- Lid of a plug-on contact block. It shuts in live copper fingers and hangs the block from a metal cover.
- Datum: the carrier's upper face, h = 0, and the block's middle.
- Carrier below: 112 × 61.6 mm, corners 5 mm, same plastic family as you choose. Four raised cells, each 83.2 × 12.6 mm, at 15 mm pitch across, up to h = 3.9. Finger springs inside reach h = 3.8.
- Metal cover above: underside at h = 5.5, 1.6 mm thick, 3.7 mm holes at (±51, ±25). Water must not pass them; O-rings 3.5 × 1.5 are available.
- Plugging on pushes the fingers against this part with up to 300 N in all. Drawing off pulls about 95 N through it.
- No metal fasteners near the contacts.
- 20,000 a year.

With metal fasteners ruled out, the cap is welded to the carrier below and staked to the cover above. PA6-GF30 V0 does both and carries the push of the fingers.

It keeps the carrier's 112 × 61.6 mm outline and fills the height to h = 5.5, so the metal cover backs it against the 300 N. The ceiling over the cells is 1.4 mm thick and leaves 0.3 mm above the springs. Ribs 1.2 mm wide drop into the 2.4 mm gaps between cells. They locate the cap, divide the poles and add weld length beyond the rim.

Four 3.5 mm studs pass through the cover and are staked into 5.4 mm heads. Round each stud a seat 1.2 mm deep squeezes the 1.5 mm O-ring by a fifth. The end pockets are 1.2 mm shallower than the others, so that the full 1.4 mm remains beneath those seats.

CAD program (CadQuery, mm):

```python
"""Carrier cap. The carrier's upper face, h = 0, lies at z = 2.4 here."""

import cadquery as cq

POLES, POLE_PITCH = 4, 15
DRAFT = 1
DEEP_DRAFT = 0.6
PLAY = 0.2
ROOT_R = 0.4
RIB_T = 1.2
PANEL_H = 9.5
STUD_X, STUD_Y, STUD_HEAD_D, STUD_HEAD_H = 51, 25, 5.4, 1
CAST_WALL = 1.6
STUD_D = 3.5
STUD_L = 4
STUD_SEAT_D = 7.2
STUD_SEAT_H = 1.2
BLOCK_L, BLOCK_W, BLOCK_R, BLOCK_WALL, CARRIER_Z = 112, 61.6, 5, 1.4, 1
CELL_L = 80.8
STUDS = [(x, y) for x in (STUD_X, -STUD_X) for y in (STUD_Y, -STUD_Y)]
CAP_TOP = PANEL_H - CAST_WALL
DECK_Z = CARRIER_Z + BLOCK_WALL
CEILING_Z = CAP_TOP - BLOCK_WALL


def level(z):
    """The level plane at that z."""
    return cq.Workplane("XY", origin=(0, 0, z))


staked = True

frame_l = CELL_L + 3 * RIB_T + 2 * (ROOT_R + PLAY)
outline = cq.Sketch().rect(BLOCK_L, BLOCK_W).vertices().fillet(BLOCK_R).reset()
cap = level(DECK_Z).placeSketch(outline).extrude(CAP_TOP - DECK_Z, taper=DRAFT)

# ribs between and round the cells locate it, and are welded to the carrier like its rim
cell_pockets = (
    cq.Sketch()
    .rarray(1, POLE_PITCH, 1, POLES)
    .rect(frame_l - RIB_T, POLE_PITCH - RIB_T)
    .reset()
    .vertices()
    .fillet(2 * ROOT_R)
    .reset()
)
cells = (
    level(DECK_Z)
    .placeSketch(cell_pockets)
    .extrude(CEILING_Z - DECK_Z, taper=DRAFT)
    .faces(">Z")
    .edges()
    .fillet(ROOT_R)
)

end_x0, end_x1 = (frame_l + RIB_T) / 2, BLOCK_L / 2 - BLOCK_WALL
end_pocket = (
    cq.Sketch()
    .push([((end_x0 + end_x1) / 2, 0)])
    .rect(end_x1 - end_x0, BLOCK_W - 2 * BLOCK_WALL)
    .reset()
    .vertices(">X")
    .fillet(BLOCK_R - BLOCK_WALL)
    .reset()
    .vertices("<X")
    .fillet(2 * ROOT_R)
    .reset()
)
last = (
    level(DECK_Z)
    .placeSketch(end_pocket)
    .extrude(CEILING_Z - STUD_SEAT_H - DECK_Z, taper=DRAFT)
    .faces(">Z")
    .edges()
    .fillet(ROOT_R)
)
cap = cap.cut(cells).cut(last).cut(last.mirror("YZ"))

# seats of the studs' O-rings
seats = level(CAP_TOP).pushPoints(STUDS).circle(STUD_SEAT_D / 2).extrude(-STUD_SEAT_H, taper=DRAFT)

# studs, staked over the joint cover
studs = (
    level(CAP_TOP - STUD_SEAT_H)
    .pushPoints(STUDS)
    .circle(STUD_D / 2)
    .extrude(STUD_SEAT_H + (CAST_WALL if staked else STUD_L), taper=DEEP_DRAFT)
)
cap = (
    cap.cut(seats)
    .union(studs)
    .edges("%CIRCLE")
    .filter(lambda edge: abs(edge.Center().z - (CAP_TOP - STUD_SEAT_H)) < 0.01)
    .fillet(PLAY)
)
if staked:
    heads = level(PANEL_H).pushPoints(STUDS).circle(STUD_HEAD_D / 2).extrude(STUD_HEAD_H)
    cap = cap.union(heads.faces(">Z").edges().fillet(STUD_HEAD_H - PLAY))

result = cap
```
